Neck for a generator's blow-moulded HDPE petrol tank. Heights are from the end of the tank's stub.
- Stub: 44 mm outside, wall about 3 mm, straight for 5 mm below its end. The joint must be fuel-tight for life.
- The cap presses a flat rubber washer onto the neck's end, at 63 mm.
- The cap's internal thread is a single turn of 5 mm pitch that starts at 47 mm when tight. Its crest is 45.5 mm across and 1 mm wide; it spreads to 2.6 mm at the 49.7 mm bore.
- A rubber spill collar, bore 42.8 mm, is stretched on from 30 to 32.5 mm.
- Pull of the tightened cap: about 400 N. Tank pressure: up to 7 kPa.
- Petrol may swell the neck by 2%; the cap must still turn.
- Opening for a nozzle: 35 mm or more.
- 30,000 a year.

HDPE welds to an HDPE tank, and a weld is the joint that stays tight, so that fixes the material. I mould the neck apart from the tank: blowing stretches a long neck thin, and a thread and sealing face need true shape.

The foot butts on the stub over a width of 2.4 mm. A skirt reaches 4 mm down outside the stub with about 0.4 mm of play a side, and centres the neck for welding.

Above it runs a plain 44 mm tube with a 38 mm bore at the top, where the wall is 3 mm. The collar grips the plain part.

Two near-full turns of thread stand 2 mm high. They overlap the cap's thread by 1.25 mm, about 175 mm² in one turn, so 400 N presses with 2.3 MPa. The 0.75 mm of play a side shrinks to 0.3 mm when the neck has swollen.

The mould parts along the axis, which frees the thread. A slide forms the sealing face, so no seam crosses it.

CAD program (CadQuery, mm):

```python
"""Filler neck. Moulded apart and welded on: blown with the tank, it would thin to under a millimetre.

Heights are the generator's: the end of the tank's stub, the brief's zero, lies at z = STUB_Z.
"""

import cadquery as cq

WALL = 3  # at the neck's top end
NECK_R = 22
NECK_Z = 519
NECK_PITCH = 5
THREAD_Z = 503
THREAD_H = 2
STUB_Z = 456


def coil(z, *section):
    """Nearly one turn of the filler's helix from height z, swept by the corners (radius, height above z) of a section."""
    helix = cq.Wire.makeHelix(NECK_PITCH, NECK_PITCH * 0.95, section[0][0], cq.Vector(0, 0, z))
    return (
        cq.Workplane("XZ")
        .polyline([(r, z + h) for r, h in section])
        .close()
        .sweep(helix, isFrenet=True)
        .rotate((0, 0, 0), (0, 0, 1), 45)
    )


def thread(root, crest, z):
    sunk = root - 0.3
    return coil(z, (sunk, -1.39), (crest, -0.5), (crest, 0.5), (sunk, 1.39))


r = NECK_R
neck = (
    cq.Workplane("XZ")
    .polyline([
        (r - WALL, NECK_Z),
        (r - 2.4, STUB_Z),
        (r + 0.4, STUB_Z),
        (r + 0.45, STUB_Z - 4),
        (r + 2.6, STUB_Z - 4),
        (r + 2.6, STUB_Z + 1),
        (r, STUB_Z + 3),
        (r, NECK_Z),
    ])
    .close()
    .revolve(360, (0, 0, 0), (0, 1, 0))
)
for k in range(2):
    neck = neck.union(thread(r, r + THREAD_H, THREAD_Z + 1.55 + k * NECK_PITCH))

result = neck
```
